A forward-looking camera, a cylinder 74 mm in diameter, lies across a support on the bow shelf of an underwater vehicle, with its axis 42 mm above the shelf. Taking that axis as datum, two M6 screws come up through the shelf at 46 mm to either side and reach 15 mm into the support, and two more come down in the same lines from the clamp half above, also reaching 15 mm in. The camera must not slip under a 50 N push along its axis, the surroundings are salt water, and one support is needed a year.

The support needs a round seat and four threads, all in one plane, so a routed plate standing on edge does the job. HDPE of 15 mm doesn't scratch the camera or corrode, and leaves 4.5 mm on each side of an M6 thread.

The block is 108 mm wide. Its seat has the camera's own 37 mm radius, with 5 mm of material left below. The top stops 1 mm under the camera's axis, so the clamp closes on the camera and not on the block.

Upper and lower threads share a line. Each is 16.5 mm deep and drilled to 19, which leaves 3 mm between them in the 41 mm height.

With 300 N in each upper screw and a friction of 0.2, seat and clamp together hold 0.2 × 2 × 600 = 240 N, far above the 50 N push.

The model, in build123d:

```python
"""Camera saddle."""

from build123d import *

DOWN = (Align.CENTER, Align.CENTER, Align.MAX)
SIDES = (-1, 1)
PITCH = {3: 0.5, 4: 0.7, 5: 0.8, 6: 1.0, 8: 1.25, 10: 1.5, 12: 1.75, 16: 2.0}
PLATE = 15
CAMERA_D = 74
CLAMP_GAP = 1
CAMERA_CLAMP = dict(r=CAMERA_D / 2, axis=42, screw=46, half=54, ear=29, thread=16.5)


def rounded(corners, plane=Plane.XY):
    with BuildSketch(plane) as shape:
        with BuildLine():
            if any(r for x, y, r in corners):
                FilletPolyline(*[(x, y) for x, y, r in corners], radius=[r for x, y, r in corners], close=True)
            else:
                Polyline(*[(x, y) for x, y, r in corners], close=True)
        make_face()
    return shape.sketch


def rectangle(x0, x1, y0, y1, r):
    return rounded([(x0, y0, r), (x1, y0, r), (x1, y1, r), (x0, y1, r)])


def raise_plate(shape, thickness, mode=Mode.ADD, z=0):
    extrude(Pos(0, 0, z) * shape, thickness, dir=(0, 0, 1), mode=mode)


def facing(at, way):
    return Plane(origin=at, z_dir=way).location


def bore(places, d, depth):
    with Locations(*places):
        Cylinder(d / 2, depth, align=DOWN, mode=Mode.SUBTRACT)


def drill_depth(d, thread):
    return thread + 2.5 * PITCH[d]


def tap(places, d, thread):
    bore(places, d, thread)
    bore(places, d - PITCH[d], drill_depth(d, thread))


def clamp_holes(screw, top, way=1):
    return [((s * screw, top, PLATE / 2), (0, way, 0)) for s in SIDES]


def saddle_holes(r, axis, screw, half, ear, thread):
    return clamp_holes(screw, -CLAMP_GAP) + clamp_holes(screw, -axis, -1)


def saddle(r, axis, screw, half, ear, thread):
    with BuildPart() as block:
        raise_plate(rectangle(-half, half, -axis, -CLAMP_GAP, 2), PLATE)
        bore([Pos(0, 0, PLATE)], 2 * r, PLATE)
        tap([facing(*hole) for hole in saddle_holes(r, axis, screw, half, ear, thread)], 6, thread)
    return block.part


result = saddle(**CAMERA_CLAMP)
```
